This part turns on a robot's base and carries the upper arm's drive. Datum: the base axis at the base reducer's output face; y runs along the arm's pivot, z up.
- Base reducer: 133 mm pilot, six M10 on a 104 circle, driven from below.
- Pivot: 148 up. Its reducer, 206 across, seats at y −14 and ends at y 40; ten M8 on a 186 circle. The motor flange, 168 across, seats at y −30 and centres in 100.
- The arm's hub, 144 wide at the buffers, turns beyond y 42; within 119 of the pivot, beyond y 50.
- Ten leads rise on the base axis, in a 40 mm tube whose flange, 57.9 across and 2.9 thick, lies on the reducer. Two go to the motor, eight to a 32 mm pipe along y, 20 up, seated at y 140.
- Two buffers, 50 across, M10, stop the arm 122° each way with 18.5 kN, at y 113.
- A base post at radius 114.5, 16 wide, ending 3 below the datum, stops the turn 171° each way: 29 kN in a crash.
- The base's neck, 194 to 212 across, ends 6 below the datum, and the step round it lies 14 below. Inside it the base reducer's still case, 150 across, ends 10 below.
- Grease leaves the base reducer by a 6 mm way at x 45, y −22, and reaches the pivot's through the motor flange, 74 under the pivot.

Peak pivot torque 1,500 N m. IP54. 300 yearly.

Drum, floor, lead passages and stops all have to be one stiff piece. I cast it in A356, in sand: a pattern pays at 300 a year, while a weldment would need many plates and still all the machining.

One core forms the drum's bore, a room for the leads under the reducer, and a 26 mm duct to the pipe. Above that room the drum keeps 11 to 13.5 mm of wall round the 206 mm seat. That seat and the 100 mm window are bored in one set-up, since the motor's gear runs in the reducer.

Beyond the drum the casting drops to a low deck, so that the arm's hub can swing over it. A saddle on this deck does two jobs: its slopes carry the buffers square to the hub, and its ridge holds the duct. Each buffer is pressed with 18,500 / 1,963 = 9.4 MPa.

The post runs in a groove under the skirt. The dog that meets it is left standing in that groove, solid with the skirt.

The part in CadQuery (millimetres):

```python
"""Shoulder. z counts from the floor, so the brief's datum lies at z 372. J1 is the base axis, J2 the arm's pivot."""

import math
import cadquery as cq


class Bore:
    """A round cut along an axis, from its mouth in to its floor, with a lead-in chamfer."""

    def __init__(self, axis, d, mouth, floor, lead=0, at=(0, 0)):
        self.axis, self.d, self.mouth, self.floor, self.lead, self.at = axis, d, mouth, floor, lead, at


class Holes:
    """Holes of one size: "blind" or "through" threads, a "port" (a short thread, drilled on), "clear" (counterbored to seat), "plain", or reamed for a "dowel"."""

    def __init__(self, axis, points, size, mouth, end, kind, seat=None):
        self.axis, self.points, self.size, self.mouth, self.end, self.kind, self.seat = axis, points, size, mouth, end, kind, seat


class Thread:
    def __init__(self, pitch, drill, clear, counterbore):
        self.pitch, self.drill, self.clear, self.counterbore = pitch, drill, clear, counterbore


def ring(count, radius, start=0, at=(0, 0)):
    return [polar(radius, start + 360 * k / count, at) for k in range(count)]


def polar(radius, angle, at=(0, 0)):
    return at[0] + radius * math.cos(math.radians(angle)), at[1] + radius * math.sin(math.radians(angle))


METRIC = {6: Thread(1, 5, 6.6, 11), 8: Thread(1.25, 6.8, 9, 16), 10: Thread(1.5, 8.5, 11, 17.5)}
GLAND_THREAD = 25
DRILL_POINT, RUN_OUT = 140, 3  # degrees; pitches drilled past a blind thread
STOCK, PRINT, DRAFT = 2.5, 35, 1  # machining stock, core prints and draft of the castings, whose upright walls lean by it
LEAD = 0.5
GAUGE_PIN = 6
LARGE_DOWEL = (8, 20)
PORT_THREAD = 14
GREASE_WAY = 6
CORD, GROOVE_DEPTH, GROOVE_WIDTH = 2, 1.55, 2.8  # O-rings
J2_Z = 520
ARM_Y = 113
J2_AT = (0, J2_Z)
STOP_PAD_X = 107
WELL_R = 97
COLUMN_NECK_R = STOP_PAD_X - 1  # under the skirt
J1_OUT_TOP = 372
J1_OUT_D = 133
J1_TUBE_D = 40
J1_TUBE_RING = 47
J1_STOP = 171
POST_THICK = 15
POST_TIP = 16
POST_TOP = 369
STOP_R = STOP_PAD_X + POST_THICK / 2
SKIRT_R, RIM_R, SKIRT_LOW, RIM_TOP, SKIRT_TOP = 130, 134, 360, 374, 466
DRUM_R, DRUM_FRONT, DRUM_STEP, DRUM_BACK = 116, -32, 34, 46
SCOOP = [(DRUM_FRONT, 141, 109), (-34, 147, 111.5), (-40, 156, 113), (-54, 171, 114), (-79, 183, 115), (-110, 190, 115.8), (-145, 194, 116.6)]  # y, half width, depth under J2
DECK_Z, DECK_FALL, DECK_UNDER, SHOULDER_FLOOR, BOLT_PAD = 378, 1.9, 368, 400, (66, 405)
LEAD_ROOM_HALF, LEAD_ROOM_TOP = 107, 464
DUCT_Z, DUCT_R, DUCT_BORE, DUCT_END = 392, 22.5, 26, 140
SKIRT_RECESS = Bore("Z", 156, SKIRT_LOW, DECK_UNDER)
TRACK_R, TRACK_TOP, TRACK_CORNER, DOG_R, POST_GAP = (WELL_R - 2, 126), POST_TOP + 1.5, 4.5, COLUMN_NECK_R + 1.5, 30
DECK_ZERO_HOLE = Holes("Z", [polar(101.5, 30)], 4, TRACK_TOP, DECK_Z + 1, "dowel")  # at J1's zero a gauge pin drops through the shoulder into the column
J1_OUT_SEAT = Bore("Z", J1_OUT_D, DECK_UNDER, J1_OUT_TOP, LEAD)
J1_TUBE_SEAT = Bore("Z", 58, J1_OUT_TOP, J1_OUT_TOP + 3)
J1_OUT_TAPS = Holes("Z", ring(6, 52), 10, J1_OUT_TOP, J1_OUT_TOP + 19.5, "blind")
J1_DOWEL_HOLE = Holes("Z", [polar(52, 150)], LARGE_DOWEL[0], J1_OUT_TOP, J1_OUT_TOP + LARGE_DOWEL[1] / 2 + LEAD, "dowel")  # the dowel's head stops short of its floor
J1_OUTLET_WAY = Holes("Z", [(45, -22)], GREASE_WAY, J1_OUT_TOP, 385, "plain")
J1_OUTLET = Holes("X", [(J1_OUTLET_WAY.points[0][1], J1_OUTLET_WAY.end)], 10, SKIRT_R, J1_OUTLET_WAY.points[0][0] - GREASE_WAY / 2, "port")
J2_STOP, BUFFER, BUFFER_AT, HUB_FLANK, SADDLE_SLOPE = 122, (50, 20, 15, 10), (104, ARM_Y), 72, (70, 134)  # buffer: diameter, height, stud, thread
BUFFER_SEAT = Bore("Z", BUFFER[0] + 2, 8 - HUB_FLANK - BUFFER[1], -HUB_FLANK - BUFFER[1], 0, BUFFER_AT)
BUFFER_TAP = Holes("Z", [BUFFER_AT], BUFFER[3], BUFFER_SEAT.floor, BUFFER_SEAT.floor - 24, "through")
BUFFER_PLACE = cq.Location((0, 0, J2_Z), (0, 1, 0), J2_STOP - 90)
J2_CASE_FACE = -14
J2_SEAT = Bore("Y", 206, DRUM_BACK, J2_CASE_FACE, 1, J2_AT)
J2_FLANGE_SEAT = Bore("Y", 168, DRUM_FRONT, DRUM_FRONT + 2, LEAD, J2_AT)
J2_WINDOW = Bore("Y", 100, J2_CASE_FACE, J2_FLANGE_SEAT.floor, 0, J2_AT)  # centres the motor's flange; it is bored in one set-up with the reducer's seat
J2_FLANGE_RING, J2_WAY_RING = 112, 10
J2_RING_R, J2_RING = 93, 10
J2_CASE_HOLES = Holes("Y", ring(J2_RING, J2_RING_R, 18, J2_AT), 8, DRUM_FRONT, J2_CASE_FACE, "clear", DRUM_FRONT + 9.5)
J2_JACK_TAPS = Holes("Y", [polar(J2_RING_R, a, J2_AT) for a in (108, 144, 180, 288, 324, 0)], 6, DRUM_FRONT, J2_CASE_FACE, "through")
J2_FLANGE_R, J2_FLANGE_TURN = 74, 16
J2_INLET_WAY = Holes("Y", [polar(J2_FLANGE_R, -90, J2_AT)], GREASE_WAY, J2_FLANGE_SEAT.floor, J2_CASE_FACE, "plain")  # grease goes in under the motor, and leaves by the arm's hub
J2_FLANGE_TAPS = Holes("Y", ring(4, J2_FLANGE_R, J2_FLANGE_TURN, J2_AT), 6, J2_FLANGE_SEAT.floor, J2_FLANGE_SEAT.floor + 9.5, "blind")
J2_GLAND_AT = (92, 442)
J2_GLAND_FACE = Bore("Y", 34, -108, DRUM_FRONT + 1, 0, J2_GLAND_AT)
J2_GLAND_TAP = Bore("Y", GLAND_THREAD, J2_GLAND_FACE.floor, J2_CASE_FACE + STOCK, 0, J2_GLAND_AT)
PIPE_D = 32
PIPE_SEAT = Bore("Y", PIPE_D + 0.3, DUCT_END, DUCT_END - 15, LEAD, (0, DUCT_Z))
PIPE_TAPS = Holes("Y", [(x, DUCT_Z - 16) for x in (-27, 27)], 6, DUCT_END, DUCT_END - 12.5, "blind")  # they are tightened with the pipe's other end centred in the hub


def spot(axis, along, u=0, v=0):
    """The point so far along an axis, at u and v on the other two."""
    return cq.Vector(*{"X": (along, u, v), "Y": (u, along, v), "Z": (u, v, along)}[axis])


def revolved(axis, outline, at=(0, 0)):
    """A solid of revolution from (radius, along) corners."""
    out = spot(axis, 0, 1, 0)
    plane = cq.Plane(spot(axis, 0, *at), out, out.cross(spot(axis, 1)))
    return cq.Workplane(plane).polyline(outline).close().revolve(360, (0, 0), (0, 1))


def rod(axis, d, start, end, at=(0, 0), draft=0):
    """A cylinder, or a cone that narrows from its start by the draft."""
    return revolved(axis, [(0, start), (d / 2, start), (d / 2 - abs(end - start) * math.tan(math.radians(draft)), end), (0, end)], at)


def groove(axis, bore, face, way, at=(0, 0)):
    """The groove of a face O-ring."""
    inner, outer, floor = (bore + CORD - GROOVE_WIDTH) / 2, (bore + CORD + GROOVE_WIDTH) / 2, face + way * GROOVE_DEPTH
    return revolved(axis, [(inner, face), (outer, face), (outer, floor), (inner, floor)], at)


def bore_outline(bore):
    r, way = bore.d / 2, math.copysign(1, bore.floor - bore.mouth)
    mouth = [(r + bore.lead, bore.mouth), (r, bore.mouth + way * bore.lead)] if bore.lead else [(r, bore.mouth)]
    return [(0, bore.mouth), *mouth, (r, bore.floor), (0, bore.floor)]


def hole_outline(holes):
    way, r = math.copysign(1, holes.end - holes.mouth), holes.size / 2
    if holes.kind in ("through", "plain", "dowel"):
        return [(0, holes.mouth), (r, holes.mouth), (r, holes.end), (0, holes.end)]
    size = METRIC[holes.size]
    if holes.kind == "blind":
        core, drilled = size.drill / 2, holes.end + way * RUN_OUT * size.pitch
        return [(0, holes.mouth), (r, holes.mouth), (r, holes.end), (core, holes.end), (core, drilled), (0, drilled + way * core / math.tan(math.radians(DRILL_POINT / 2)))]
    if holes.kind == "port":
        core, tapped = size.drill / 2, holes.mouth + way * PORT_THREAD
        return [(0, holes.mouth), (r, holes.mouth), (r, tapped), (core, tapped), (core, holes.end), (0, holes.end + way * 0.6 * core)]
    r, head = size.clear / 2, size.counterbore / 2
    return [(0, holes.mouth), (head, holes.mouth), (head, holes.seat), (r, holes.seat), (r, holes.end), (0, holes.end)]


def machine(part, *features):
    """Cuts bores and holes into the part."""
    for f in features:
        if isinstance(f, Holes):
            outline, points = hole_outline(f), f.points
        else:
            outline, points = bore_outline(f), [f.at]
        part = part.cut(cq.Compound.makeCompound([revolved(f.axis, outline, p).val() for p in points]))
    return part


def even(rows, count):
    """Rows at even steps, on curves that pass through the given ones and never overshoot them."""
    steps = [math.hypot(b[0] - a[0], max(abs(v - u) for u, v in zip(a[1:], b[1:]))) for a, b in zip(rows, rows[1:])]
    rates = [[(v - u) / h for u, v in zip(a, b)] for a, b, h in zip(rows, rows[1:], steps)]
    slopes = [rates[0], *([2 * p * q / (p + q) if p * q > 0 else 0 for p, q in zip(a, b)] for a, b in zip(rates, rates[1:])), rates[-1]]
    out = []
    for i in range(count):
        s, k = i * sum(steps) / (count - 1), 0
        while k < len(steps) - 1 and s > steps[k]:
            s, k = s - steps[k], k + 1
        t, h = s / steps[k], steps[k]
        out.append([(1 + 2 * t) * (1 - t) ** 2 * a + t * (1 - t) ** 2 * h * p + t * t * (3 - 2 * t) * b + t * t * (t - 1) * h * q for a, b, p, q in zip(rows[k], rows[k + 1], slopes[k], slopes[k + 1])])
    return out


def drum_half(depth):
    """The drum from its parting plane to the front, on a foot that stands in the skirt."""
    r = DRUM_R + 0.5
    return (
        cq.Workplane("XZ")
        .moveTo(-r, SKIRT_TOP - 30)
        .lineTo(-r, J2_Z)
        .threePointArc((0, J2_Z + r), (r, J2_Z))
        .lineTo(r, SKIRT_TOP - 30)
        .close()
        .extrude(depth, taper=DRAFT)
    )


def saddle(low):
    """The saddle on the far side, which carries the J2 buffers on its slopes and the duct in its ridge."""
    ridge, eaves = ((BUFFER_PLACE * cq.Location((u, 0, BUFFER_SEAT.floor + 2 * STOCK))).toTuple()[0] for u in SADDLE_SLOPE)
    half = [(eaves[0], low), (eaves[0], eaves[2]), (ridge[0], ridge[2])]
    return (
        cq.Workplane(cq.Plane((0, DRUM_STEP - 4, 0), (-1, 0, 0), (0, 1, 0)))
        .polyline([*half, *((-u, v) for u, v in half[::-1])])
        .close()
        .extrude(DUCT_END + STOCK - DRUM_STEP + 4, taper=DRAFT)
    )


def stop_track():
    """The groove in which the J1 stop post runs: the dog stands in it, and a gap in the rim lets the post out."""
    depth = TRACK_TOP - SKIRT_LOW
    base = cq.Workplane("XY", origin=(0, 0, SKIRT_LOW))
    flank = [polar(POST_TIP / 2, J1_STOP + 90, polar(r, J1_STOP)) for r in (WELL_R, RIM_R)]
    dog = (
        base.polyline([*flank, *((u, -v) for u, v in flank[::-1])]).close().extrude(depth)
        .cut(base.circle(DOG_R).extrude(depth))
    )
    gap_end = RIM_R + 2 * TRACK_CORNER
    gap = (
        base.center((STOP_R + gap_end) / 2, 0)
        .rect(gap_end - STOP_R, POST_GAP)
        .extrude(depth)
        .edges("|Z")
        .fillet(TRACK_CORNER)
    )
    return (
        base.circle(TRACK_R[1]).extrude(depth)
        .cut(dog)
        .edges("|Z").edges("<X").fillet(TRACK_CORNER)
        .union(gap)
        .cut(base.circle(TRACK_R[0]).extrude(depth))
    )


def shoulder_skin():
    low = SKIRT_LOW - 4 * STOCK
    skirt = (
        revolved("Z", [(0, low), (RIM_R, low), (RIM_R, RIM_TOP), (SKIRT_R, RIM_TOP + 1.5), (SKIRT_R, SKIRT_TOP), (0, SKIRT_TOP)])
        .edges("%CIRCLE").edges(">Z or >>Z[-3]").fillet(3)
    )
    far_side = (
        cq.Workplane("YZ", origin=(-RIM_R - 5, 0, 0))
        .polyline([(DRUM_STEP, DECK_Z), (RIM_R + 5, DECK_Z - DECK_FALL), (RIM_R + 5, J2_Z), (DRUM_STEP, J2_Z)])
        .close()
        .extrude(2 * (RIM_R + 5))
        .edges(cq.selectors.NearestToPointSelector((0, DRUM_STEP, DECK_Z)))
        .fillet(10)
    )
    scoop = cq.Solid.makeLoft([
        cq.Wire.makeEllipse(a, b, cq.Vector(0, y, J2_Z), cq.Vector(0, -1, 0), cq.Vector(1, 0, 0))
        for y, a, b in even(SCOOP, 16)
    ])
    bolt_pad = (
        revolved("Z", [(0, low), (BOLT_PAD[0], low), (BOLT_PAD[0], BOLT_PAD[1] - 4), (0, BOLT_PAD[1])])
        .edges("%CIRCLE").edges(">Z").fillet(5)
    )
    return (
        skirt.cut(far_side)
        .union(drum_half(-DRUM_FRONT))
        .union(drum_half(DRUM_STEP).mirror("XZ"))
        .cut(scoop)
        .union(rod("Y", 2 * DRUM_R - 3, DRUM_STEP - 5, DRUM_BACK, J2_AT, DRAFT))
        .union(bolt_pad)
        .union(rod("Y", 2 * DUCT_R, 0, DUCT_END + STOCK, (0, DUCT_Z), DRAFT))
        .union(saddle(low))
    )


def shoulder_room():
    """The core: the drum's bore, the lead room under it, the J1 throat and the duct to the pipe."""
    front, r = J2_CASE_FACE + STOCK, J2_SEAT.d / 2 - STOCK
    lead_room = (
        cq.Workplane("XY")
        .box(2 * LEAD_ROOM_HALF, DRUM_STEP - 10 - front, LEAD_ROOM_TOP - SHOULDER_FLOOR, centered=(True, False, False))
        .edges("|Y")
        .fillet(8)
        .translate((0, front, SHOULDER_FLOOR))
    )
    throat = J1_TUBE_D / 2
    j1_throat = (
        revolved("Z", [(0, SKIRT_LOW - PRINT), (throat, SKIRT_LOW - PRINT), (throat, DUCT_Z - 12), (throat + 9, SHOULDER_FLOOR + 2), (throat + 9, DUCT_Z + 15), (0, DUCT_Z + 15)])
        .edges("%CIRCLE").edges(">Z").fillet(3)
    )
    return (
        lead_room
        .union(rod("Y", 2 * r + 1, front, DRUM_BACK + 20, J2_AT, DRAFT / 2))
        .union(rod("Y", J2_WINDOW.d - 2 * STOCK, front, DRUM_FRONT - PRINT, J2_AT, DRAFT))
        .union(j1_throat)
        .union(rod("Y", DUCT_BORE, 0, DUCT_END + 20, (0, DUCT_Z)))
    )


# The casting, faced at the skirt's foot and at the duct's end
faced = cq.Workplane("XY").box(400, 400, 400, centered=(True, False, False)).translate((0, DUCT_END - 400, SKIRT_LOW))
shoulder = shoulder_skin().cut(shoulder_room()).intersect(faced).cut(stop_track())

shoulder = machine(shoulder, SKIRT_RECESS, J1_OUT_SEAT, J1_TUBE_SEAT, J2_SEAT, J2_WINDOW, J2_FLANGE_SEAT, J2_GLAND_FACE, J2_GLAND_TAP, PIPE_SEAT)

# A notch in the drum's edge: a gauge pin, held in the arm's hub, drops into it when the arm is upright
drum_notch = (
    cq.Workplane("XZ", origin=(0, DRUM_BACK, 0))
    .center(0, J2_Z + DRUM_R - 2 + 9 / 2)
    .slot2D(9 + GAUGE_PIN, GAUGE_PIN, 90)
    .extrude(10)
)
shoulder = shoulder.cut(drum_notch)

shoulder = machine(shoulder, J1_OUT_TAPS, J1_DOWEL_HOLE, DECK_ZERO_HOLE, J1_OUTLET_WAY, J1_OUTLET, J2_CASE_HOLES, J2_JACK_TAPS, J2_FLANGE_TAPS, J2_INLET_WAY, PIPE_TAPS)

# The J2 buffers' seats and threads, one on each slope of the saddle
buffer = revolved("Z", bore_outline(BUFFER_SEAT), BUFFER_AT).union(revolved("Z", hole_outline(BUFFER_TAP), BUFFER_AT))
buffer = cq.Workplane(obj=buffer.val().moved(BUFFER_PLACE))
shoulder = shoulder.cut(buffer).cut(buffer.mirror("YZ"))

shoulder = (
    shoulder
    .cut(groove("Z", J1_TUBE_RING, J1_TUBE_SEAT.floor, 1))
    .cut(groove("Y", J2_FLANGE_RING, J2_FLANGE_SEAT.floor, 1, J2_AT))
    .cut(groove("Y", J2_WAY_RING, J2_FLANGE_SEAT.floor, 1, J2_INLET_WAY.points[0]))
)

result = shoulder
```
